Two rails join the side walls of a ventilated transformer case at its bottom, one in front and one behind, 1,000 a year. Each also carries one edge of a slotted floor screen weighing about 2 kg.

Take x = 0 at mid-length, y = 0 on the back of the corner posts (inward positive) and z = 0 at the posts' lower ends.

- Posts cover x 215 to 254 at each end, where the side walls begin. Each has a 6 mm rivet at x ±233, z 24, and a fixed M6 stud at x ±233, z 54. The studs, with serrated flange nuts, must also earth the rail.
- The screen's underside is at z 2 and its upturned lip at y 2.4. M6 screws enter from outside at x ±117, z 24. Its air slots start at y 37.
- The outer panel, 2 mm in front, ends at z 42; the gap below it must be closed.

Before the panels are on, a push on a wall can load each rivet and stud with 900 N. The room is dry, but drips may run down inside.

An angle does both jobs: its web ties the posts and its flange holds up the screen. It is 2 mm DC01 steel, laser-cut, folded once and painted, but masked where it bears on the posts, so that bare metal meets there and helps to earth it.

The web is 64 mm high, so it reaches 22 mm up behind the panel and leaves metal above the stud. The flange is 20 mm wide and ends 17 mm short of the screen's slots. At 500 mm long, the rail clears each side wall by 4 mm.

A 900 N load on a 6 mm stud in 2 mm sheet bears at 900 / (6 × 2) = 75 MPa, which this steel takes. Holes are 6.3 mm for the rivets and 6.6 mm for the studs. The screen screws get 8 mm holes, so the screen's nuts may sit 1 mm off. Four notches, 10 mm wide, cut through the bend and drain the corner.

The part in CadQuery (millimetres):

```python
"""Base rail."""

import cadquery as cq

WALL_T = 2
RELIEF = 1  # how far a cut edge stays back from a bend
BASE_Z = 52
PANEL_SCREW_X = 233
RAIL_L, RAIL_H, RAIL_FLANGE, RAIL_SCREW_X, RAIL_SCREW_Z = 500, 64, 20, 117, 76
RAIL_STUD_Z = 106  # a flush stud in each post earths the rail and keeps the corner square
NOTCH_W, NOTCH_H = 10, 11
SCREW_HOLE = 8
BASE_RIVET_HOLE = 6.3
M6_HOLE = 6.6
SIDES = (-1, 1)


def paired(*points):
    """Each point and its mirror image."""
    return [(s * u, v) for u, v in points for s in SIDES]


fixings = paired((RAIL_SCREW_X, 0), (PANEL_SCREW_X, 0))
cut_depth = 2 * WALL_T + RELIEF

rail = (
    cq.Workplane("YZ")
    .polyline([
        (0, RAIL_H),
        (0, 0),
        (RAIL_FLANGE, 0),  # the flange carries the screen
        (RAIL_FLANGE, WALL_T),
        (WALL_T, WALL_T),
        (WALL_T, RAIL_H),
    ])
    .close()
    .extrude(RAIL_L / 2, both=True)
    .edges(cq.selectors.NearestToPointSelector((0, WALL_T, WALL_T)))
    .fillet(WALL_T)
    .edges(cq.selectors.NearestToPointSelector((0, 0, 0)))
    .fillet(2 * WALL_T)
)

rail = (
    rail.copyWorkplane(cq.Workplane("XZ"))
    .pushPoints(paired((RAIL_SCREW_X, RAIL_SCREW_Z - BASE_Z)))
    .circle(SCREW_HOLE / 2)
    .cutBlind(-cut_depth)
    .pushPoints(paired((PANEL_SCREW_X, RAIL_SCREW_Z - BASE_Z)))
    .circle(BASE_RIVET_HOLE / 2)
    .cutBlind(-cut_depth)
    .pushPoints(paired((PANEL_SCREW_X, RAIL_STUD_Z - BASE_Z)))
    .circle(M6_HOLE / 2)
    .cutBlind(-cut_depth)
    .pushPoints(fixings)  # drain notches through the bend
    .slot2D(2 * NOTCH_H, NOTCH_W, 90)
    .cutBlind(-cut_depth)
)

result = rail
```
